We need the lower anchor for the gas spring that holds up a centrifuge lid. It stands on the inner face of the housing's side wall, which is 4 mm mild steel plate. The spring ends in an eye 6 mm thick with a 6.1 mm bore, and the middle of the eye runs 22 mm from the wall. The spring pushes with 400 N square to your part's axis, and the eye turns about 6 degrees each time the lid opens.

A service engineer must be able to free the eye from behind, through a 50 mm hole in the rear panel. That hole is 90 mm away and centred 35 mm from the side wall. The place is indoors, but what is spilt on the deck above can run down the spring onto your part. The housing is painted after your part is welded in. Make 800 a year.

The spring pushes 22 mm out from the wall, so the stud is thick up to the eye and thin only inside it. A 16 mm body runs to 18.8 mm. There a shoulder leaves 0.2 mm beside the eye, and a 5.9 mm journal goes on through the 6.1 mm bore.

Bending at the shoulder is 400 N x 3.2 mm over a section modulus of 20 mm³, or 63 MPa. At the wall it is 400 x 22 / 402 = 22 MPa. Structural steel S355 carries both easily, and it welds to the mild steel wall.

A groove 5 mm in diameter and 0.75 mm wide, starting at 25.25 mm, takes a standard E-clip that can be pulled off from behind. The groove lies beyond the eye, so the spring's load does not pass through it. The tip is tapered to guide the eye on. All of it is turned from bar in one chucking, which keeps journal and body in line.

Journal and groove are masked when the housing is painted. A coat of 0.06 mm on each side would narrow the groove to 0.63 mm, and the clip is 0.7 mm thick. Grease then keeps spills from rusting the bare steel.

CAD program (OpenSCAD, mm):

```openscad
// Strut stud.

$fn = 96;

// Half section as [radius, height], from the bottom up
stud_profile = [
    [8, 0], [8, 18.8],
    [2.95, 18.8], [2.95, 25.25],
    [2.5, 25.25], [2.5, 26],
    [2.95, 26], [2.95, 27.5],
    [2.45, 28]
];

module body(profile) {
    rotate_extrude()
        polygon(concat(
            [[0, profile[0][1]]],
            profile,
            [[0, profile[len(profile) - 1][1]]]
        ));
}

body(stud_profile);
```
